- Holds two copper output posts in the steel wall of a power source and insulates them from it and from each other.
- Datum: the wall's inner face, mid-way between the posts.
- Posts: 52 mm apart on a level line. Each has a 15.9 mm spigot, 8.4 long, pointing inward, and outside it a rim 37 across and 4 thick with two M4 × 12 screws, 15 above and below the axis.
- A copper bar must bear on each spigot's end, not on this part.
- Wall: 1.5 mm steel with a window 97 × 45, and four M3 × 8 screws from outside at ±55, ±22.
- Voltage: 24 V; current 5,000 A in short pulses.
- Tightening a cable puts 12 N m on a post.
- 200 a year.

The part must insulate, hold threads and stay firm beside copper that warms up. Phenolic laminate does all three. It is routed from sheet, 122 × 58 × 8 mm, and tapped in a jig.

It lies behind the window and overlaps it by 12.5 mm at the ends, where the M3 screws sit. The posts' rims pass through the window with 4 mm of air to the steel.

The thickness suits both sides. It is less than the 8.4 mm spigot, so the bar presses on copper. It also gives the M4 screws 8 mm of thread, since 12 less the 4 mm rim is left. They take the cable's torque: 12 N m over 30 mm is 400 N each, or 12.5 MPa on the laminate. Without them a post would turn in its round hole. Those holes are 16 mm, 0.1 mm over the spigot.

CAD program (CadQuery, mm):

```python
"""Terminal plate."""

import cadquery as cq

SIDES = (-1, 1)
SINK_X = 303
MODULE_XS = (SINK_X - 18, SINK_X + 18)
POST_XS = (269, MODULE_XS[1])
POST_RIM_SCREWS = [(0, j * 15) for j in SIDES]
TERMINAL_X = sum(POST_XS) / 2
TERMINAL_PLATE = (122, 58)
TERMINAL_R = 4
TERMINAL_T = 8
TERMINAL_HOLE = 16
TERMINAL_SCREWS = [(i * 55, k * 22) for i in SIDES for k in SIDES]

result = (
    cq.Workplane("XZ")
    .rect(*TERMINAL_PLATE)
    .extrude(TERMINAL_T)
    .edges("|Y")
    .fillet(TERMINAL_R)
    .faces("<Y")
    .workplane(origin=(0, 0, 0))
    .pushPoints([(x - TERMINAL_X, 0) for x in POST_XS])
    .hole(TERMINAL_HOLE)
    .pushPoints(TERMINAL_SCREWS)
    .hole(3)
    .pushPoints([(post + x - TERMINAL_X, z) for post in POST_XS for x, z in POST_RIM_SCREWS])
    .hole(4)
)
```
